Four charge lights on a battery's circuit board have to show through its lid. The lid has four round windows, 3.3 mm across and 7.4 mm apart in a row. Taking the board's upper face as datum, the lid's outer surface lies 5.7 mm up at the first window and 5.4 mm at the last, and its inner surface 1.2 mm lower. Low surface-mounted lights sit under the windows. The part carries no load, but it must close the windows against dust, and the lights should be hard to see when off. One battery needs one set, and 50,000 batteries are built a year.

Four loose lenses would mean four tiny parts to place in each battery. One moulding does it: a strip 1.2 mm thick and 4.7 mm wide, with four round posts on top. Smoked polycarbonate passes enough light and hides the lights when they are off.

Straight posts, up to 2.9 mm long, would drag in the mould, so they have 1° of draft: they are 3.1 mm across at the strip and 3.0 mm at their tips. That leaves 0.13 to 0.15 mm all round in the windows for the glue that holds and seals them. Each ends flat, 0.15 mm below the outer surface, so a scratch reaches the lid first. The strip's underside stays 1.4 mm above the board to clear the lights.

The strip is wider than the posts, so it cannot pass through the windows. Its cost is that some light leaks sideways from one post to the next. Gating at the strip's end keeps the mark out of sight.

Two ribs across the strip's top set the guide's depth: it is pushed in until they meet the lid. The strip's top lies 1.6 to 1.9 mm below the lid's inner surface, so without them a push during gluing could leave the posts about 1.4 mm proud of the lid. The ribs are 1 mm thick, with the same draft as the posts: one is 1.9 mm high, midway between the first two posts, and one 1.7 mm high, midway between the last two.

The part in CadQuery (millimetres):

```python
"""Light guide. The board's upper face lies at z = 67.3; the windows' row runs along x, with the first at x = 17.3."""

import math
import cadquery as cq

WALL = 1.2
TOP_Z = 73
CROWN_X, CROWN_ALONG, CROWN_ACROSS = 15, 1000, 180  # the highest point of the lid's outer surface, and its two radii
LIGHT_D, LIGHT_X, LIGHT_PITCH, LIGHT_COUNT = 3.1, 17.3, 7.4, 4
LIGHT_XS = [LIGHT_X + k * LIGHT_PITCH for k in range(LIGHT_COUNT)]
RIB, RIB_L, DRAFT = 1.0, 4, 1  # two ribs across the strip meet the lid; they and the posts lean in by so many degrees
RIB_XS = (LIGHT_XS[0] + LIGHT_PITCH / 2, LIGHT_XS[-1] - LIGHT_PITCH / 2)


def tan(degrees):
    return math.tan(math.radians(degrees))


def post(x, y, z0, z1, d, taper):
    """A round post, d across at z0."""
    height = z1 - z0
    return cq.Workplane(obj=cq.Solid.makeCone(d / 2, d / 2 - height * tan(taper), height, cq.Vector(x, y, z0)))


def crown_z(x, y):
    return TOP_Z - (x - CROWN_X) ** 2 / (2 * CROWN_ALONG) - y ** 2 / (2 * CROWN_ACROSS)


BOARD_TOP = 66.3 + 1.0


def make_light_guide():
    z = BOARD_TOP + 1.4
    width = LIGHT_D + 1.6
    guide = (
        cq.Workplane("XY", origin=((LIGHT_XS[0] + LIGHT_XS[-1]) / 2, 0, z))
        .slot2D(LIGHT_XS[-1] - LIGHT_XS[0] + width, width)
        .extrude(WALL)
    )
    for x in LIGHT_XS:
        guide = guide.union(post(x, 0, z + WALL, crown_z(x, 0) - 0.15, LIGHT_D, DRAFT))
    for x in RIB_XS:
        # The lid curves down from its highest point, so it meets a rib's far corners first
        height = crown_z(x + RIB / 2, RIB_L / 2) - z - 2 * WALL
        guide = guide.union(
            cq.Workplane("XY", origin=(x, 0, z + WALL)).rect(RIB, RIB_L).extrude(height, taper=DRAFT)
        )
    return guide


result = make_light_guide()
```
